The input shaft of a small strain-wave reducer runs in a ball bearing that must not creep out of its seat. Something has to hold its outer ring.

Datum: the shaft's axis and the carrier's flat face, which is flush with the bearing.
- Bearing 25 × 37 × 7 mm. Only the outer ring may be touched; the inner ring and a 28 mm shoulder turn at up to 3,600 rpm.
- Thrust: about 65 N, outward.
- Eight M3 screw heads, 5.5 mm across and 3 mm high, stand on the face on a 52 mm circle, at 0°, 45° and so on.
- Six M4 heads stand on a 77 mm circle.
- Four M3 threads are free on the 52 mm circle, at 22.5°, 112.5°, 202.5° and 292.5°.
- A belt runs 5.5 mm above the face. Its pulley, 43.4 mm across, is one piece with the shaft and begins 4.5 mm above the face.
- 500 pieces a year; damp air.

The thrust is small and the height scarce, so this is a flat ring cut by laser from 1 mm steel sheet. It is deburred and zinc-plated against the damp.

Thickness comes from the belt. With a 3 mm screw head on top the stack is 4 mm high, and 1.5 mm remain. Strength is no problem: each of the four screws takes 16 N at an 8 mm lever, and on the 10 mm of ring that the screw's own hole leaves between the neighbouring holes, that bends the sheet by about 77 MPa.

The 34 mm bore covers 1.5 mm of the bearing's outer ring and clears the turning shoulder by 3 mm all round. The pulley doesn't pass through it, so the ring goes on the shaft before the bearing. The outside is 62 mm, inside the M4 heads. Eight 6.5 mm holes let the ring drop over the M3 heads that already stand there, so those screws need not be moved.

The part in FreeCAD (millimetres):

```python
"""J5 retainer.

The shaft's axis is X. The carrier's face lies at x = -72 and looks toward -X; angles run from +Y toward +Z.
"""

import math
import FreeCAD as App
import Part
from FreeCAD import Vector

CENTRE = (0, 0)
CLEARANCE = {3: 3.4, 4: 4.5, 5: 5.5, 6: 6.6, 8: 9, 10: 11, 16: 18}
COUNTERBORE = {3: 6, 4: 8, 5: 10, 6: 11, 8: 15}
CHEEK_WEB = 68
J5_OUTPUT_CIRCLE = 52
RETAINER_D, RETAINER_BORE, RETAINER_THICK = 62, 34, 1  # the ring shuts the bearing in its seat, against the wave generator's thrust


def ring(d, count, centre=CENTRE, start=0):
    """Spots evenly round a bolt circle."""
    turns = [math.radians(start + 360 * k / count) for k in range(count)]
    return [(centre[0] + d / 2 * math.cos(t), centre[1] + d / 2 * math.sin(t)) for t in turns]


J5_OUTPUT_SCREWS = {"m": 3, "spots": ring(J5_OUTPUT_CIRCLE, 8)}
RETAINER_SCREWS = {"m": 3, "head": -CHEEK_WEB - 4 - RETAINER_THICK, "spots": ring(J5_OUTPUT_CIRCLE, 4, start=22.5)}


def pierce(shape, spots, d):
    """Round holes through the retainer, along X."""
    x = RETAINER_SCREWS["head"] - 1
    holes = [Part.makeCylinder(d / 2, RETAINER_THICK + 2, Vector(x, y, z), Vector(1, 0, 0)) for y, z in spots]
    return shape.cut(holes)


retainer = Part.makeCylinder(RETAINER_D / 2, RETAINER_THICK, Vector(RETAINER_SCREWS["head"], 0, 0), Vector(1, 0, 0))
retainer = pierce(retainer, [CENTRE], RETAINER_BORE)
retainer = pierce(retainer, RETAINER_SCREWS["spots"], CLEARANCE[RETAINER_SCREWS["m"]])
retainer = pierce(retainer, J5_OUTPUT_SCREWS["spots"], COUNTERBORE[J5_OUTPUT_SCREWS["m"]] + 0.5)

result = retainer
Part.show(result)
```
